The belt drive under a rail trolley needs a cover that keeps out fingers and ballast.

Datum: the drive axle's centre.
- The belt runs between two upright plates, 192 mm apart inside; welding may change that by 3 mm.
- The large pulley is 119 mm across its flanges, on the datum. The small one is 63 mm across, 186 mm ahead, and moves 3 mm either way for tension.
- In each plate a slot 30 mm wide runs from the 25 mm axle down to the lower edge. It must be shut.
- Each plate has holes for M5 screws 52 mm below the datum, 40 mm behind it and 120 mm ahead.
- On one plate an M8 screw head with a 16 mm washer stands inside, 186 mm ahead and 48 mm below. It moves with the small pulley. Both pulleys' flanges stand 4 mm from this plate.
- Frame bearers start 127 mm above the datum, with 170 mm clear between them. The floor is at 177 mm, the rail 135 mm below.
- It must come off downward. Three a year.

The plates already close the two sides, so the guard is a tray between them, open at the top. It is 2 mm 5052-H32, laser-cut and folded, 325 mm long.

It is 189 mm wide. One long wall lies against the plate with the M8 screw, 2 mm from the pulleys' flanges, so no washer may go on that side. The remaining 3 mm is filled with 1 mm washers at the other plate, and leaving some out or adding some takes up the weld spacing. The floor's upper face is 66 mm below the axle's centre, 6.7 mm under the large pulley's flanges.

The long walls are 52 mm high and end 3.5 mm under the axle. That shuts the slots and still lets the guard drop straight down. The end walls rise 238 mm, nearly to the floor. Their upper corners are cut back by 12.5 mm, so they pass between the bearers.

A notch 32 mm wide in one long wall clears the M8 screw through its adjustment. The four fixing holes are 7 mm for M5 rivet nuts, because 2 mm sheet is too thin to tap.

The model, in build123d:

```python
"""Belt guard.

The origin is the middle of the floor's underside, 87.5 ahead of the drive axle's centre and 68 below it.
X runs ahead and Z up; the notched wall, at +Y, lies against the plate with the M8 screw.
"""

from build123d import *

RAIL_TOP = 30
TREAD_R = 135
AXLE_Z = RAIL_TOP + TREAD_R
AXLE_D = 25
TUBE_W = 30
SHEET_T = 2
BED_TOP = 342
BED_TUBE_H = 50
BED_UNDER = BED_TOP - BED_TUBE_H
DRIVE_X = 1480
DRIVE_PLATE_Y, DRIVE_PLATE_T = (-300, -500), 8
BELT_CENTRES = 186
MOTOR_X = DRIVE_X + BELT_CENTRES
GUARD_X, GUARD_Z, GUARD_SCREW_X = (1405, 1730), (97, 335), (1440, 1600)
GUARD_PACKERS, PACKER_T = 3, 1  # washers at the plate without the M8 screw; left out or added, they take up the spacing of the two welded plates
RIVET_NUT = {5: (7, 10), 6: (9, 12)}  # hole, and length once set
UP = (0, 0, 1)
LEFT = (0, 1, 0)
ADD, CUT = Mode.ADD, Mode.SUBTRACT
BOTH = (-1, 1)


def span(size, middle=0):
    return middle - size / 2, middle + size / 2


def corners(x, y):
    return [(i * x, j * y) for i in BOTH for j in BOTH]


def block(x, y, z, mode=ADD):
    with Locations((sum(x) / 2, sum(y) / 2, sum(z) / 2)):
        Box(abs(x[1] - x[0]), abs(y[1] - y[0]), abs(z[1] - z[0]), mode=mode)


def rod(d, at, way, length, mode=ADD):
    add(Solid.make_cylinder(d / 2, length, Plane(at, z_dir=way)), mode=mode)


def hole(d, at, way, depth):
    rod(d, at, way, depth, CUT)


def outline(points, radius=0, plane=Plane.XY):
    """A face through corners (u, v) or (u, v, radius)."""
    face = Face(Wire.make_polygon([p[:2] for p in points]))
    for p in points:
        r = p[2] if len(p) > 2 else radius
        if r:
            face = face.fillet_2d(r, [face.vertices().sort_by_distance((p[0], p[1], 0))[0]])
    return plane.location * (face if face.normal_at().Z > 0 else -face)


def rectangle(u, v, radius=0, plane=Plane.XY):
    return outline([(u[0], v[0]), (u[1], v[0]), (u[1], v[1]), (u[0], v[1])], radius, plane)


def fold(at, way, width, t, wall):
    """A wall folded up from a sheet on z = 0, inside radius t. at: the foot of its outer face; wall: its outline (along, z)."""
    way = Vector(way)
    along = Vector(UP).cross(way)
    axis = Axis(Vector(at) - way * 2 * t + Vector(0, 0, 2 * t), -along)
    revolve(rectangle(span(width), (0, t), 0, Plane(Vector(at) - way * 2 * t, along, way)), axis, 90)
    extrude(outline(wall, 0, Plane(at, along, way)), t, -way)


def upright(width, t, height, radius=0):
    return [(-width / 2, 2 * t), (width / 2, 2 * t), (width / 2, height, radius), (-width / 2, height, radius)]


def folded_tray(length, width, t, long_h, end_h):
    """A floor with four walls; the long walls close the corners."""
    block(span(length - 4 * t), span(width - 4 * t), (0, t))
    for i in BOTH:
        fold((0, i * width / 2, 0), (0, i, 0), length - 4 * t, t, upright(length, t, long_h))
        fold((i * length / 2, 0, 0), (i, 0, 0), width - 4 * t, t, upright(width - 2 * t - 1, t, end_h))


GUARD_W = DRIVE_PLATE_Y[0] - DRIVE_PLATE_Y[1] - DRIVE_PLATE_T - GUARD_PACKERS * PACKER_T
GUARD_SCREW_Z = GUARD_Z[0] + 16

with BuildPart() as guard:
    length, shoulder, top = GUARD_X[1] - GUARD_X[0], BED_UNDER - 2 - GUARD_Z[0], GUARD_Z[1] - GUARD_Z[0]
    folded_tray(length, GUARD_W, SHEET_T, AXLE_Z - AXLE_D / 2 - 3.5 - GUARD_Z[0], top)  # its sides shut the plates' slots under the axle
    for i, j in corners(1, 1):  # its ends reach up between the bearers
        block(span(SHEET_T, i * (length - SHEET_T) / 2), span(TUBE_W, j * GUARD_W / 2), (shoulder, top), CUT)
    extrude(rectangle(span(32, MOTOR_X - sum(GUARD_X) / 2), (10, top), 4, Plane.XZ.offset(-GUARD_W / 2)), SHEET_T, mode=CUT)  # round the M8 screw
    for x in GUARD_SCREW_X:
        hole(RIVET_NUT[5][0], (x - sum(GUARD_X) / 2, -GUARD_W / 2, GUARD_SCREW_Z - GUARD_Z[0]), LEFT, GUARD_W)

result = guard.part
```
